Design the hub that carries a robot's drive tyre. Distances run from the gear case's wall toward the wheel.

The axle is Ø7.4 with two flats 5.6 apart at 0.8, and tapers by 0.6° a side to Ø7.2 and 5.4 at its tip, at 10.8; a round Ø8 seat reaches out to 1.2. Its end has a Ø2.35 hole, 9.8 deep, for a 2.9 × 9.5 tapping screw. The inner ring of the axle's ball bearing, Ø10.6 outside, faces you at 0.8 through a Ø13 hole in a round boss Ø19.4 that stands out to 2.0. A fixed wall follows at 19.2.

The rubber tyre lies from 1.5 to 16.5. Its bore is Ø52.6 unstretched, with six slots 2.5 wide that reach Ø56.

The wheel carries up to 30 N and 0.7 N m. Pet hair winds itself round everything here and must not reach the bearing. 120,000 a year, for indoor floors.

Hair decides the inner side. A ring-shaped lip reaches over the bearing boss by 1.4 mm and ends 0.6 mm from the case's wall, so hair has to turn two corners before it finds the bearing.

The rim is Ø54, which stretches the tyre by 2.7%. Six keys 1 mm high fill its slots: 0.7 N m at R27 is 26 N, or 4.3 N per key. A flange of Ø57 stops the tyre on the far side; the other edge stays open for fitting.

ABS is stiff enough with a 1.7 mm face and eight ribs 1.4 mm thick between centre and rim. The centre boss has a socket with two flats for the axle. Its web ends 0.2 mm short of the axle's tip, so the screw clamps the boss against the bearing's inner ring and leaves no end play. The screw's head sinks into a Ø6.6 pocket. The face lies at 17.5, which is 1.7 mm from the fixed wall. The mould parts on the flange and needs no slides.

CAD program (CadQuery, mm):

```python
"""Wheel hub. Z = 0 is the gear case's wall and Z points into the case, so the brief's distances are negative here."""

from math import hypot, sqrt
import cadquery as cq

DRAFT = 0.6
COVE = 0.8
CLEAR = 3.2
WHEEL_W = 16
WHEEL_X = 112
RIM_D = 54
ARM_X = 121.5
BEARING_W = -0.8
AXLE_END = -10.8


def turned(*profile):
    """A profile of (r, z) revolved about Z."""
    return cq.Workplane("XZ").polyline(profile).close().revolve(360, (0, 0, 0), (0, 1, 0))


def level(z):
    return cq.Workplane("XY", origin=(0, 0, z))


WHEEL_Z = (WHEEL_X - WHEEL_W / 2 - ARM_X, WHEEL_X + WHEEL_W / 2 - ARM_X)
HUB_WEB = AXLE_END - 2
RIB_TOP = -4

face, back = WHEEL_Z
floor = face + 1.7


def inside_corner(edge):
    """The sharp inside corners between the floor, ribs, boss, lip and rim."""
    c = edge.Center()
    if hypot(c.x, c.y) >= RIM_D / 2 - 1 or not floor - 0.1 < c.z < RIB_TOP + 0.1:
        return False
    # on top of the ribs only the short edges against the round walls are inside corners
    return c.z < RIB_TOP - 0.1 or edge.Length() < 2


rim = turned((0, face), (RIM_D / 2 + 1.5, face), (RIM_D / 2 + 1.5, face + 1), (RIM_D / 2, face + 1), (RIM_D / 2 - 0.16, back),
             (RIM_D / 2 - 1.7, back), (RIM_D / 2 - 1.9, floor), (0, floor))
tyre_keys = level(face + 1).polarArray(RIM_D / 2, 0, 360, 6).rect(2, 2.4).extrude(back - 1 - (face + 1), taper=DRAFT)
ribs = (
    level(floor)
    .polarArray((4 + RIM_D / 2 - 1) / 2, 0, 360, 8)
    .rect(RIM_D / 2 - 1 - 4, 1.4)
    .extrude(RIB_TOP - floor, taper=DRAFT)
)
lip = turned((10.2, face + 1), (11.8, face + 1), (11.6, -0.6), (10.4, -0.6))  # labyrinth lip round the bearing
boss = level(face + 1).circle(10.9 / 2).extrude(BEARING_W - (face + 1), taper=DRAFT)

hub = rim.union(tyre_keys).union(ribs).union(lip).union(boss)
hub = hub.edges().filter(inside_corner).fillet(COVE)

# flatted axle socket
r, flat = 7.5 / 2, 5.7 / 2
x = sqrt(r**2 - flat**2)
socket = (
    level(BEARING_W)
    .moveTo(-x, -flat)
    .lineTo(x, -flat)
    .threePointArc((r, 0), (x, flat))
    .lineTo(-x, flat)
    .threePointArc((-r, 0), (-x, -flat))
    .close()
    .extrude(AXLE_END - 0.2 - BEARING_W, taper=DRAFT)
)
# round mouth with a lead-in chamfer
mouth = turned((0, BEARING_W), (8.2 / 2 + 0.2, BEARING_W), (8.2 / 2, BEARING_W - 0.2), (8.2 / 2, BEARING_W - 0.6), (0, BEARING_W - 0.6))
screw_head = level(face).circle(6.6 / 2).extrude(HUB_WEB - face, taper=DRAFT)
screw_hole = level(HUB_WEB).circle(CLEAR / 2).extrude(AXLE_END - HUB_WEB)

result = hub.cut(socket).cut(mouth).cut(screw_head).cut(screw_hole)
```
